- Job: the hinge at one side of a swinging handle on a power module.
- Wall: 1 mm steel with a 3.1 mm hole, countersunk at 90° to 4.2 mm on its inner side. A box slides past 0.2 mm behind that side.
- Handle arm: 2 mm thick, outside the wall, with a 4.4 mm hole. It turns through 90° and must never be clamped tight.
- A wave washer, 4.3 mm bore and 0.5 mm thick when flat, must press on the arm so that the handle stays where it is put.
- Radial load from the arm: 175 N.
- The bay wall is 4.5 mm from the outside of the module's wall.
- Indoors; 40,000 a year.

The arm must turn freely however hard the joint is set, so a shoulder fixes the gap. It is 4 mm in diameter and 2.7 mm long: 2 mm of arm, 0.5 mm of flattened washer and 0.2 mm of play. The shoulder lands on the wall and takes the setting force.

The 3 mm tail is staked into the countersink and ends flush with the wall's inner side, clear of the sliding box. The arm's load acts about 1.1 mm from the wall, so the tail's root sees 175 × 1.1/(π × 3³/32) = 73 MPa, which C10C steel carries.

An 8 mm head, 1.2 mm thick, holds the washer. The rivet stands out 3.9 mm of the 4.5 mm available. Diameters step down from the head without undercuts, so it is cold headed from wire and then zinc plated.

The model, in CadQuery:

```python
"""Pivot rivet."""

import cadquery as cq

T = 1
HANDLE_T = 2
TAIL_D, TAIL_CSK, SHOULDER_D, SHOULDER_L, HEAD_D, HEAD_H = 3, 4.2, 4, HANDLE_T + 0.7, 8, 1.2


def make_pivot(staked=True):
    """Shoulder rivet; z = 0 on the outside of the module's wall."""
    tail, flare, top = TAIL_D / 2, (TAIL_CSK - TAIL_D) / 2, SHOULDER_L + HEAD_H
    spare = flare**2 * (tail + flare / 3) / tail**2     # the length that is staked into the countersink
    end = [(0, -T), (tail + flare, -T), (tail, flare - T)] if staked else [(0, -T - spare), (tail, -T - spare)]
    return (
        cq.Workplane("XZ")
        .polyline([*end, (tail, 0), (SHOULDER_D / 2, 0), (SHOULDER_D / 2, SHOULDER_L), (HEAD_D / 2, SHOULDER_L),
                   (HEAD_D / 2, top), (0, top)])
        .close()
        .revolve(360, (0, 0, 0), (0, 1, 0))
        .edges(cq.selectors.RadiusNthSelector(-1))
        .fillet(0.3)
    )


result = make_pivot()
```
